At the tail of a 110 kg patrol robot, a rubber safety edge has to stand behind the body, and workshop staff need places to jack and tow. One part under the rear frame tube serves all three.

- Datum: the middle of the tube's underside. The tube is 30 mm wide and has M6 threads 100 mm to either side.
- The plastic tail's outer face is 32 mm behind the datum. Its lower edge is 1 mm above it.
- The safety edge has a flat back, 300 × 30 mm, centred 33 mm above the datum. Its lead enters the tail on the centreline, 24 mm up.
- Contact pushes the edge forward with up to 250 N.
- A steel jack pad, a ring 30 mm across with a 14 mm bore, goes round the head of each M6 screw.
- Tow strap: up to 30 mm wide, 300 N.
- Wet and salt.
- 150 a year.

An angle does the job: one leg under the tube, the other rising behind the tail. It is laser cut from 3 mm S355 and bent once, with a 3 mm inside radius. Steel lets the jack pads be welded on. Paint all over, after welding, protects it from wet and salt.

The part is 260 mm wide. Its upright begins 33 mm behind the datum, 1 mm clear of the tail's face, and ends level with the top of the safety edge at 48 mm. A 7 mm hole passes the lead.

The tail's lower corner is square, and comes closer in the bend. The 3 mm radius passes it at only 3 − √(2² + 2²) = 0.17 mm, and the play in the screw holes can close that. So the tail's designer is asked for a 2 mm chamfer along the tail's lower outer edge, which the tail must have before this part is fitted. The chamfer opens the gap there to 3 − 2 = 1 mm, twice the play of 0.5 mm either way. The model below is of the bent sheet alone, without the jack pads and the tail.

Two slots of 44 × 9 mm take the strap. They lie between tube and upright, where a push on the edge bends the leg. There, 172 mm of width remains: 250 N × 34.5 mm gives 6 × 8,625 / (172 × 9) = 33 MPa, a tenth of the steel's yield.

The screw holes are 7 mm, which leaves play for squaring the edge to the tail.

CAD program (CadQuery, mm):

```python
"""Rear bumper carrier."""

import cadquery as cq

BUMPER_LEAD_Z = {"Front": 160, "Rear": 168}
TUBE = 30
END_LOW_Z = 159
FLOOR_SCREW_Y = 100
BUMPER_Z, BUMPER_H, BUMPER_SCREWS = END_LOW_Z - TUBE / 2, 30, ((0, -FLOOR_SCREW_Y), (0, FLOOR_SCREW_Y))
BUMPERS = {"Front": (52, 280, 12, 26), "Rear": (33, 300, 33, 18)}  # reach from the cross tube, length, height of the middle, depth
STRAP_SLOT = (44, 9)
STRAP_SLOTS = ((20, -50), (20, 50))
CLEAR = {3: 3.4, 4: 4.5, 5: 5.5, 6: 6.6, 8: 9}

end = "Rear"
reach, _, middle, _ = BUMPERS[end]
top = middle + BUMPER_H / 2
t, r = 3, 3  # sheet thickness, inner bend radius

# The bent sheet
carrier = (
    cq.Workplane("XZ")
    .polyline([(-TUBE / 2, -t), (reach + t, -t), (reach + t, top), (reach, top), (reach, 0), (-TUBE / 2, 0)])
    .close()
    .extrude(130, both=True)
    .edges(cq.selectors.NearestToPointSelector((reach, 0, 0)))
    .fillet(r)
    .edges(cq.selectors.NearestToPointSelector((reach + t, 0, -t)))
    .fillet(r + t)
)

# Bumper screws and strap slots in the floor
carrier = (
    carrier.copyWorkplane(cq.Workplane("XY"))
    .pushPoints(BUMPER_SCREWS)
    .circle((CLEAR[6] + 0.4) / 2)
    .cutBlind(-t)
    .copyWorkplane(cq.Workplane("XY"))
    .pushPoints(STRAP_SLOTS)
    .slot2D(*STRAP_SLOT, 90)
    .cutBlind(-t)
)

# Lead hole in the upright
carrier = (
    carrier.copyWorkplane(cq.Workplane("YZ", origin=(20, 0, 0)))
    .pushPoints([(0, BUMPER_LEAD_Z[end] - BUMPER_Z)])
    .circle(7 / 2)
    .cutBlind(50)
)

result = carrier
```
